A welded cradle tilts the mast of a wall-levelling machine, and this is its rear wall. Measure from the axis of the 25 mm shaft on which the cradle rolls; the shaft passes square through this wall and must be locked to it. Two side plates stand 228 mm apart, centred on the axis, and reach from 27 mm below it to 60 mm above. On the front face sits the foot of a cylinder's bracket, 30 x 30 mm, centred 43 mm to the right and 68 mm above the axis. The cylinder pushes or pulls with 2,000 N, 13 degrees off upright, on a pin 28 mm in front of the face. Yearly need: 200.

The bracket's foot reaches 83 mm above the axis, higher than the side plates, so the wall grows a horn there. It reaches 90 mm above the axis and is 48 mm wide at the top, which leaves room for a weld round the foot.

The pin's offset bends the plate. With 10 mm of thickness, the upright part of the force, 1,950 N, acts 33 mm from the plate's middle: 64 N m, from which the sloping part takes a little off. The horn's root is 100 mm wide, which makes 39 MPa on average, but the load enters through the foot's 30 mm. If a strip of that width carried it all, the stress would be 129 MPa, a little over half the yield of S235, 235 MPa. The half under the horn stays solid; the other half has a 60 x 40 mm window to save weight.

The plate is laser-cut and welded between the sides. The shaft's seat is reamed afterwards, in line with the opposite wall's, because welding moves them. An M6 hole from the lower edge takes a set screw that locks the shaft.

CAD program (CadQuery, mm):

```python
"""Cradle back."""

import cadquery as cq

PLATE_T = 10
UCP205 = (25, 36.5, 140, 105, 15, 35)
CRADLE_X = 114
CRADLE_LOW = 27
CRADLE_HIGH = 60
CRADLE_BACK_HIGH = 86
CRADLE_WINDOW_Z = (-5, 35)
END_WINDOW = (35, 95)


def cradle_end(high, windows):
    """About the roll shaft"""
    part = (
        cq.Workplane("XZ")
        .polyline([(-CRADLE_X, -CRADLE_LOW), (CRADLE_X, -CRADLE_LOW), (CRADLE_X, CRADLE_HIGH), *high, (-CRADLE_X, CRADLE_HIGH)])
        .close()
        .extrude(-PLATE_T)
        .edges("|Y")
        .filter(lambda e: abs(e.Center().x) < CRADLE_X - 1)
        .fillet(8)
    )
    for s in windows:
        window = (
            cq.Workplane("XZ")
            .center(s * sum(END_WINDOW) / 2, sum(CRADLE_WINDOW_Z) / 2)
            .rect(END_WINDOW[1] - END_WINDOW[0], CRADLE_WINDOW_Z[1] - CRADLE_WINDOW_Z[0])
            .extrude(-PLATE_T)
            .edges("|Y")
            .fillet(15)
        )
        part = part.cut(window)
    shaft = cq.Workplane("XZ").circle(UCP205[0] / 2).extrude(-PLATE_T)
    screw = cq.Workplane("XY", origin=(0, PLATE_T / 2, -CRADLE_LOW)).circle(6 / 2).extrude(CRADLE_LOW)
    return part.cut(shaft).cut(screw)


x = 43

result = cradle_end([(x + 50, CRADLE_HIGH), (x + 24, CRADLE_BACK_HIGH + 4), (x - 24, CRADLE_BACK_HIGH + 4), (x - 50, CRADLE_HIGH)], [-1])
```
